Datum: the joint with the motor's housing; z rearward, y up.

- Closes a servo motor's stator end and carries connectors, encoder mount and cover.
- Housing: 98 mm bore, M4 threads at (±49.3, ±27.3) driven from behind, 3 mm dowel at (26.5, -49.5), 1 mm rubber gasket round the bore in a recess 0.8 mm deep.
- Loose rotor: 45.2 mm tail through to z 3, shoulder at z -6. Catch it after 0.4 mm radially and 1 mm axially.
- Winding headers, up to z 2.6: 7 x 14.6 mm at radius 38.3, 135°; 5 x 7 mm at radius 40.5, 45°.
- Encoder mount: M3 screws at (±38, ±5), plane z 26.
- Two connectors on top: centres x ±15.5, z 13.5, seat y 53.1, M2.5 screws on a 19.8 mm square, leads through 16 mm in bushes with a 17.2 mm collar 1 mm thick, an 18 x 1.5 mm O-ring round each collar.
- Earth lead: M4 screw.
- Cover at z 32: 98.92 mm spigot 3 long, M3 screws at (±28, ±48.5).
- IP65; 2,500 yearly.

One casting has to hold its neighbours in register, so it is die cast in A380, and the joints, bore and seats are machined afterwards.

- A 97.96 mm spigot centres it in the housing. The 46 mm bore in a 54 mm boss catches the rotor's tail; the boss ends at z -5, 1 mm from the shoulder.
- Behind 4 mm lugs the side flats narrow from 62 to 40 mm, so a key reaches the M4 screws. A slide on each side of the die forms these scallops.
- Two windows clear the headers by about 1.7 mm all round at their narrow end, enough to lower the piece over them.
- The encoder mount stands on two posts, milled level at z 26 and ribbed to the wall. A lower boss takes the earth screw.
- At the cover, a 99 mm seat centres the spigot and a step 1.15 mm deep takes a 1.5 mm O-ring. The rim outside it meets metal on metal.

CAD program (CadQuery, mm):

```python
"""Rear section."""

from math import cos, radians, sin, tan
import cadquery as cq

FRAME = 108
RAIL_W = 64  # the four flats
WAIST_D = 107.5  # the round waist between the flats
EDGE_R = 1.8
DRAFT = 0.5  # the flats lean in toward the rear
CORE_DRAFT = 1.5
STOCK = 0.6  # left on cast faces that are machined
LEAD, BREAK = 0.5, 0.3  # lead-in chamfers, large and small
SLIP = 0.04  # comes off the diameter of this part's spigot
HOUSING_L = 95
SEAT_D = 98
REAR_L, LUG_T = 32, 4
SIDE_W = 40
SCALLOP_X, SCALLOP_END, SCALLOP_R = 42, 26.5, 2.5
SPIGOT_L, SPIGOT_ID = 5, 91
REAR_ROOM_D, REAR_ROOM_X, REAR_ROOM_Y, REAR_WALL_T, SCALLOP_WALL = 97, 26.5, 46, 4, 2.5
REAR_BORE_D, REAR_BOSS_D = 46, 54  # touchdown bore
WINDOW_GAP = 2  # round each of the stator's two headers
POST_R, POST_W, POST_TOP, POST_ARC, POST_RIB_T = 38.3, 7.5, 26, 7.5, 3
EARTH_AT, EARTH_BOSS_D, EARTH_TOP = (0, 36), 9, 8
TIE_X, TIE_Y = 49.3, 27.3  # M4 screws into the housing
DOWEL_AT = (26.5, -49.5)
DOWEL_L = 10
DOWEL_HOLE_D = 3.2
COVER_SCREW_X, COVER_SCREW_Y = 28, 48.5
PAD_Y = 53.1  # milled seat of the receptacles
RECEPTACLE_X, RECEPTACLE_Z, RECEPTACLE_HOLE_D = 15.5, 13.5, 16
COVER_SEAT_D = 99
COVER_SEAT_L = 3.5
COVER_GLAND_D = 103
POWER_HEADER, SENSOR_HEADER = (38.3, 135, 3, 4.2, 1.2, 5), (40.5, 45, 2, 2.5, 0.8, 3)
HEADER_WALL = 1
FOOT_HOLE_X, FOOT_HOLE_PITCH = 38, 10
BASE_PITCH = 19.8
GLAND_DEPTH = 1.15
BUSH_SEAT_D, BUSH_SEAT_H = 17.5, 1  # recess for the collar of each lead bush, which the connector's flange traps
PITCH = {2.5: 0.45, 3: 0.5, 4: 0.7, 5: 0.8, 6: 1, 8: 1.25}
TAP_DRILL = {2.5: 2.05, 3: 2.5, 4: 3.3, 5: 4.2, 6: 5, 8: 6.8}
CLEARANCE = {2.5: 2.9, 3: 3.4, 4: 4.5, 5: 5.5, 6: 6.6}
DRILL_POINT = 140
COVER_TAP = (3, 6.3)
BASE_TAP = (2.5, 5.5)
FOOT_TAP = (3, 7)
REAR_Z = HOUSING_L


def lean(length, angle=DRAFT):
    return length * tan(radians(angle))


def four(x, y):
    return [(x, y), (-x, y), (-x, -y), (x, -y)]


def drill_depth(size, depth):
    """Full-diameter depth of the hole under a blind thread."""
    return round(depth + 1.6 * PITCH[size], 1)


TIES = four(TIE_X, TIE_Y)
COVER_SCREWS = four(COVER_SCREW_X, COVER_SCREW_Y)
FEET = four(FOOT_HOLE_X, FOOT_HOLE_PITCH / 2)
POSTS = [(turn - POST_ARC, turn + POST_ARC) for turn in (0, 180)]
BASE_SCREWS = [(side * RECEPTACLE_X + x, RECEPTACLE_Z + z) for side in (-1, 1) for x, z in four(BASE_PITCH / 2, BASE_PITCH / 2)]
HEADERS = (POWER_HEADER, SENSOR_HEADER)


def header_place(header):
    """The middle of a header; X points outward."""
    return cq.Location((0, 0, 0), (0, 0, 1), header[1]) * cq.Location((header[0], 0, 0))


def plug_size(header, more=0.0):
    """Thickness and width of a header's plug, with that much all round."""
    poles, pitch, _, thickness = header[2:]
    return (thickness + 2 * more, poles * pitch + 2 * more)


FRONT_SPIGOT_R = (SEAT_D - SLIP) / 2
FRONT_SPIGOT = [(FRONT_SPIGOT_R - LEAD, -SPIGOT_L), (FRONT_SPIGOT_R, LEAD - SPIGOT_L), (FRONT_SPIGOT_R, 0)]
COVER_SEAT = [(COVER_GLAND_D / 2, REAR_L), (COVER_GLAND_D / 2, REAR_L - GLAND_DEPTH), (COVER_SEAT_D / 2 + BREAK, REAR_L - GLAND_DEPTH),
              (COVER_SEAT_D / 2, REAR_L - GLAND_DEPTH - BREAK), (COVER_SEAT_D / 2, REAR_L - COVER_SEAT_L)]
REAR_LAND = [(REAR_BORE_D / 2 + LEAD, -SPIGOT_L), (REAR_BORE_D / 2, LEAD - SPIGOT_L), (REAR_BORE_D / 2, REAR_WALL_T)]


def level(z):
    """A workplane at height z."""
    return cq.Workplane("XY", origin=(0, 0, z))


def section(*corners):
    """A half section, revolved about Z."""
    return cq.Workplane("XZ").polyline(corners).close().revolve(360, (0, 0, 0), (0, 1, 0))


def rounded(width, height, radius, places=((0, 0),)):
    """Rectangles with rounded corners."""
    return cq.Sketch().push(places).rect(width, height).reset().vertices().fillet(radius).reset()


def arc_slot(start, stop, half, z):
    """The outline of a post at height z, half its width to each side of the arc."""
    up = cq.Vector(0, 0, 1)
    middle = cq.Vector(0, 0, z)
    first, last = [cq.Vector(POST_R * cos(radians(a)), POST_R * sin(radians(a)), z) for a in (start, stop)]
    return cq.Wire.assembleEdges([
        cq.Edge.makeCircle(POST_R + half, middle, up, start, stop),
        cq.Edge.makeCircle(half, last, up, stop, stop + 180),
        cq.Edge.makeCircle(POST_R - half, middle, up, start, stop),
        cq.Edge.makeCircle(half, first, up, start + 180, start + 360),
    ])


def outline(station):
    """The body's outline at a distance behind the motor's mounting face, which lies HOUSING_L ahead of the joint."""
    less = 2 * lean(station + STOCK)
    return (
        cq.Sketch()
        .rect(RAIL_W - less, FRAME - less)
        .rect(FRAME - less, RAIL_W - less)
        .circle((WAIST_D - less) / 2)
        .clean()
        .vertices()
        .fillet(EDGE_R)
        .reset()
    )


def drilled(d, depth):
    """A blind hole below z = 0, with the drill's point."""
    return section((0, 0), (d / 2, 0), (d / 2, -depth), (0, -depth - lean(d / 2, 90 - DRILL_POINT / 2)))


def tapped(size, depth):
    """A blind thread below z = 0, over its drilled hole."""
    r, bottom = TAP_DRILL[size] / 2, drill_depth(size, depth)
    return section((0, 0), (size / 2, 0), (size / 2, -depth), (r, -depth), (r, -bottom), (0, -bottom - lean(r, 90 - DRILL_POINT / 2)))


def copies(tool, points):
    """The same tool at each of the points."""
    return cq.Workplane(obj=cq.Compound.makeCompound([tool.val().moved(cq.Location(point)) for point in points]))


def scallop(end):
    """What one slide clears behind a screw lug, up to z = end."""
    reach = FRAME / 2 + 2 - SCALLOP_X
    wires = []
    for x, low, front in ((SCALLOP_X, SIDE_W / 2, LUG_T + lean(TIE_X - SCALLOP_X)),
                          (SCALLOP_X + reach, SIDE_W / 2 - lean(reach, 1), LUG_T + lean(TIE_X - SCALLOP_X - reach))):
        back = end + lean(x - SCALLOP_X, 5)
        corners = [(low, front), (RAIL_W / 2 + 4, front), (RAIL_W / 2 + 4, back), (low, back)]
        wires.append(cq.Wire.makePolygon([cq.Vector(x, y, z) for y, z in corners], close=True))
    return (
        cq.Workplane(obj=cq.Solid.makeLoft(wires, True))
        .edges()
        .filter(lambda e: e.Center().x < TIE_X + 1 and e.Center().y < RAIL_W / 2 and e.Center().z > LUG_T + 1)
        .fillet(SCALLOP_R)
    )


def rear_casting():
    tip, end = -SPIGOT_L - STOCK, REAR_L + STOCK
    wall_z, bore_r = REAR_WALL_T - STOCK, REAR_BORE_D / 2 - STOCK
    ledges = (
        scallop(end + 2 * SCALLOP_R)
        .cut(level(-STOCK).circle(WAIST_D / 2 - lean(REAR_Z)).extrude(2 * REAR_L, taper=DRAFT))
        .union(scallop(SCALLOP_END))
        .mirror("XZ", union=True)
        .mirror("YZ", union=True)
    )

    # The room follows the outline; its wall is thinnest at the scallops and thickest at top and bottom
    depth = wall_z - end
    corners = four(SCALLOP_X - SCALLOP_WALL + SIDE_W / 2, SIDE_W - SCALLOP_WALL)
    room = (
        level(end).circle(REAR_ROOM_D / 2).extrude(depth, taper=1)
        .intersect(level(end).rect(FRAME, 2 * REAR_ROOM_Y).extrude(depth, taper=1))
        .union(level(end).placeSketch(rounded(2 * REAR_ROOM_X, 2 * REAR_ROOM_Y, 5)).extrude(depth, taper=1))
        .cut(level(end).placeSketch(rounded(SIDE_W, SIDE_W, SCALLOP_R + SCALLOP_WALL, corners)).extrude(depth, taper=-1))
    )
    # Cored bore, and a window for each header
    room = room.union(section((0, wall_z + 1), (bore_r + 0.1, wall_z + 1), (bore_r - 0.3, -STOCK), (bore_r + 0.1, tip), (0, tip)))
    for header in HEADERS:
        window = rounded(*plug_size(header, HEADER_WALL + WINDOW_GAP), WINDOW_GAP + 1, [header_place(header)])
        room = room.union(level(wall_z + 1).placeSketch(window).extrude(-REAR_WALL_T - 1, taper=3))
    # Posts for the encoder mount, ribs that tie them to the wall, and the earth boss
    post_end = POST_TOP + STOCK
    foot = POST_W / 2 + lean(POST_TOP - wall_z, CORE_DRAFT)
    head = foot - lean(post_end - wall_z, CORE_DRAFT)
    for start, stop in POSTS:
        post = cq.Solid.makeLoft([arc_slot(start, stop, foot, wall_z), arc_slot(start, stop, head, post_end)], True)
        room = room.cut(cq.Workplane(obj=post))
    room = room.cut(
        level(wall_z)
        .pushPoints([(POST_R + POST_W, 0), (-POST_R - POST_W, 0)])
        .rect(2 * POST_W, POST_RIB_T + 2 * lean(POST_TOP - wall_z, CORE_DRAFT))
        .extrude(POST_TOP - 1 - wall_z, taper=CORE_DRAFT)
    )
    room = room.cut(
        cq.Workplane(obj=cq.Solid.makeCone(EARTH_BOSS_D / 2 + BREAK, EARTH_BOSS_D / 2, EARTH_TOP + STOCK - wall_z, cq.Vector(*EARTH_AT, wall_z)))
    )

    casting = level(-STOCK).placeSketch(outline(REAR_Z - STOCK)).extrude(end + STOCK, taper=DRAFT)
    # Stock on the receptacles' seat
    pad = rounded(RAIL_W - 2 * lean(REAR_Z), 8, EDGE_R, [(0, PAD_Y + STOCK - 4)])
    casting = (
        casting.union(level(-STOCK).placeSketch(pad).extrude(end + STOCK, taper=DRAFT))
        .cut(ledges)
        .edges()
        .filter(lambda e: e.Length() > REAR_L / 2 and abs(e.Center().x) > WAIST_D / 2 - 2 and abs(abs(e.Center().y) - SIDE_W / 2) < 1)
        .fillet(EDGE_R)
    )
    # Spigot and touchdown boss
    return (
        casting
        .union(section((SPIGOT_ID / 2, 0), (FRONT_SPIGOT_R + STOCK + 0.2, 0), (FRONT_SPIGOT_R + LEAD, tip), (SPIGOT_ID / 2 + LEAD, tip)))
        .union(section((0, 0), (REAR_BOSS_D / 2, 0), (REAR_BOSS_D / 2 - LEAD, tip), (0, tip)))
        .cut(room)
    )


rear = rear_casting()
# Joint faces, spigot, touchdown bore and the cover's seat
rear = rear.cut(section((0, -10), (FRAME, -10), (FRAME, 0), *FRONT_SPIGOT[::-1], *REAR_LAND, (0, REAR_WALL_T)))
rear = rear.cut(section((0, REAR_L + 10), (FRAME, REAR_L + 10), (FRAME, REAR_L), *COVER_SEAT, (0, COVER_SEAT[-1][1])))
# Receptacle seat, lead holes and threads
seat = cq.Workplane("XZ", origin=(0, PAD_Y, 0))
receptacles = [(side * RECEPTACLE_X, RECEPTACLE_Z) for side in (-1, 1)]
rear = (
    rear.cut(cq.Workplane("XY", origin=(0, PAD_Y, 0)).box(FRAME, 5, 3 * REAR_L, centered=(True, False, True)))
    .cut(seat.pushPoints(receptacles).circle(RECEPTACLE_HOLE_D / 2).extrude(RECEPTACLE_HOLE_D + 1))
    .cut(seat.pushPoints(receptacles).circle(BUSH_SEAT_D / 2).extrude(BUSH_SEAT_H))
    .cut(copies(tapped(*BASE_TAP).rotate((0, 0, 0), (1, 0, 0), -90), [(x, PAD_Y, z) for x, z in BASE_SCREWS]))
)
# Screw holes in the lugs, and the dowel's hole
rear = rear.cut(level(0).pushPoints(TIES).circle(CLEARANCE[4] / 2).extrude(LUG_T + 1))
rear = rear.cut(drilled(DOWEL_HOLE_D, DOWEL_L / 2 + 1).rotate((0, 0, 0), (1, 0, 0), 180).translate((*DOWEL_AT, 0)))
# Threads for cover, encoder mount and earth
rear = (
    rear.cut(copies(tapped(*COVER_TAP), [(x, y, REAR_L) for x, y in COVER_SCREWS]))
    .cut(level(POST_TOP).circle(POST_R + POST_W / 2 + 1).extrude(2))
    .cut(copies(tapped(*FOOT_TAP), [(x, y, POST_TOP) for x, y in FEET]))
    .cut(level(EARTH_TOP).center(*EARTH_AT).circle(EARTH_BOSS_D / 2 + 1).extrude(2))
    .cut(level(EARTH_TOP).center(*EARTH_AT).circle(2).extrude(-EARTH_TOP - 1))
)

result = rear
```
